- Airtight body of a vacuum pad for 300 mm wafers. Air leaves through a porous carbon plate bonded into its wafer face.
- Datum: centre of the wafer face.
- Porous plate: 5 mm thick, radius 147, with four bays down to radius 141 (12° floors, ends R8 centred at radius 149, mouth corners R5).
- Lifting fingers, 32 wide, reach 4 under the wafer's edge in those bays: 16°, 121°, 226°, 301°.
- Bonded flush in the back, all steel, 6 thick, corners R2.5:
  - two port plates, 23 radially × 27, radius 128, at 121° and 301°, with G1/8 through holes
  - four inserts, 20 radially × 16, radius 103, at 75°, 165°, 255°, 345°, with M4 through holes
- Vacuum to 80 kPa; 40 N sideways.
- 18 to 28 °C; must conduct charge and match the plate's thermal growth.
- 60 a year.

The body must be airtight, conduct, and grow like the porous plate. Resin-impregnated carbon, a dense graphite, does all three. It is milled dry from a blank.

The thickness adds up from the face: 5.1 of cup, 1.2 of groove, 2.3 of web, 0.8 of glue well and 6.1 of pocket make 15.5 mm. Cup and pockets leave 0.1 mm for epoxy all round. The wells under the threads take the surplus.

Eight ring grooves, 3.2 wide at 18 mm pitch, leave broad lands to carry and bond the plate. A cross of channels joins them, and one arm passes under each port, where a 5 mm hole meets it.

The rim outside the cup is 2.9 mm wide and closes the plate's side pores. It follows the four notches, which are 6 mm deep and about 41 wide, so each finger has 2 mm behind it. Edges are broken by 0.3 mm against chipping.

CAD program (CadQuery, mm):

```python
"""Pad body."""

import math

import cadquery as cq

PAD_D, PAD_T = 300, 15.5
EDGE_BREAK = 0.3
PORT_ANGLE, PORT_R = 301, 128  # two opposite vacuum ports
NOTCH_DEPTH, NOTCH_END_R, NOTCH_ARC, NOTCH_CORNER = 6, 5, 12, 1  # room for the lifting fingers
NOTCH_ANGLES = [PORT_ANGLE + a for a in (-75, 0, 75, 180)]
RIM, POROUS_T, POROUS_CORNER = 3, 5, 5  # a dense rim closes the porous plate's side pores
GLUE_GAP = 0.1  # conductive epoxy under and round each plate, which also earths the carbon
GROOVE_W, GROOVE_DEPTH = 3.2, 1.2  # vacuum grooves behind the porous plate
GROOVE_RADII = [11 + 18 * k for k in range(8)]
FEED_D = 5  # from each port down to the grooves
PLATE_T, PLATE_CORNER = 6, 2.5  # thickness
PORT_PLATE, INSERT = (23, 27), (20, 16)  # radial length, width
PORT_WELL, INSERT_WELL, WELL_DEPTH = 13, 8, 0.8  # under each thread, for surplus epoxy
SCREW_ANGLE, SCREW_R, SCREWS = 255, 103, 4
CHANNEL_ANGLES = (PORT_ANGLE, PORT_ANGLE - 90)
PORTS = (PORT_R, PORT_ANGLE, 360, 2)  # radius, start angle, range, count
SCREW_PLACES = (SCREW_R, SCREW_ANGLE, 360, SCREWS)
CUP_DEPTH, PLATE_DEPTH = POROUS_T + GLUE_GAP, PLATE_T + GLUE_GAP


def polar(radius, angle):
    return radius * math.cos(math.radians(angle)), radius * math.sin(math.radians(angle))


def corners(body, radius):
    """The corners that lie on a circle of this radius, without its seam on the x axis."""
    return body.edges("|Z").filter(
        lambda e: abs(math.hypot(e.Center().x, e.Center().y) - radius) < 0.01
        and abs(e.Center().y) > 1
    )


def notched_disc(height, inset=0, corner=NOTCH_CORNER):
    """The notched disc, or its parallel so far inside."""
    floor, end = PAD_D / 2 - NOTCH_DEPTH - inset, NOTCH_END_R + inset
    disc = cq.Workplane("XY").circle(PAD_D / 2 - inset).extrude(height)
    for angle in NOTCH_ANGLES:
        a, b = angle - NOTCH_ARC / 2, angle + NOTCH_ARC / 2
        notch = (
            cq.Workplane("XY")
            .moveTo(*polar(floor, a))
            .threePointArc(polar(floor, angle), polar(floor, b))
            .tangentArcPoint(polar(floor + 2 * end, b), relative=False)
            .threePointArc(polar(floor + 2 * end, angle), polar(floor + 2 * end, a))
            .tangentArcPoint(polar(floor, a), relative=False)
            .close()
            .extrude(height)
        )
        disc = disc.cut(notch)
    return corners(disc, PAD_D / 2 - inset).fillet(corner)


def plate_pocket(size, well, gap=0):
    """The room for a plate, with the well under it."""
    return (
        cq.Workplane("XY", origin=(0, 0, PAD_T))
        .rect(size[0] + 2 * gap, size[1] + 2 * gap)
        .extrude(-PLATE_DEPTH)
        .edges("|Z")
        .fillet(PLATE_CORNER + gap)
        .faces("<Z")
        .workplane()
        .circle(well / 2)
        .extrude(WELL_DEPTH)
    )


pad = notched_disc(PAD_T).faces("<Z or >Z").edges().chamfer(EDGE_BREAK)
pad = pad.cut(notched_disc(CUP_DEPTH, RIM - GLUE_GAP, POROUS_CORNER + GLUE_GAP))

# rings, joined by a cross of channels
groove_plane = cq.Workplane("XY", origin=(0, 0, CUP_DEPTH))
for r in GROOVE_RADII:
    pad = pad.cut(
        groove_plane.circle(r + GROOVE_W / 2).circle(r - GROOVE_W / 2).extrude(GROOVE_DEPTH)
    )
for angle in CHANNEL_ANGLES:
    pad = pad.cut(
        groove_plane.rect(2 * GROOVE_RADII[-1], GROOVE_W)
        .extrude(GROOVE_DEPTH)
        .rotate((0, 0, 0), (0, 0, 1), angle)
    )

for size, well, places in ((PORT_PLATE, PORT_WELL, PORTS), (INSERT, INSERT_WELL, SCREW_PLACES)):
    pocket = plate_pocket(size, well, GLUE_GAP).val()
    pad = pad.cut(
        cq.Workplane("XY").polarArray(*places).eachpoint(lambda place: pocket.moved(place))
    )

pad = pad.cut(cq.Workplane("XY").polarArray(*PORTS).circle(FEED_D / 2).extrude(PAD_T))

result = pad
```
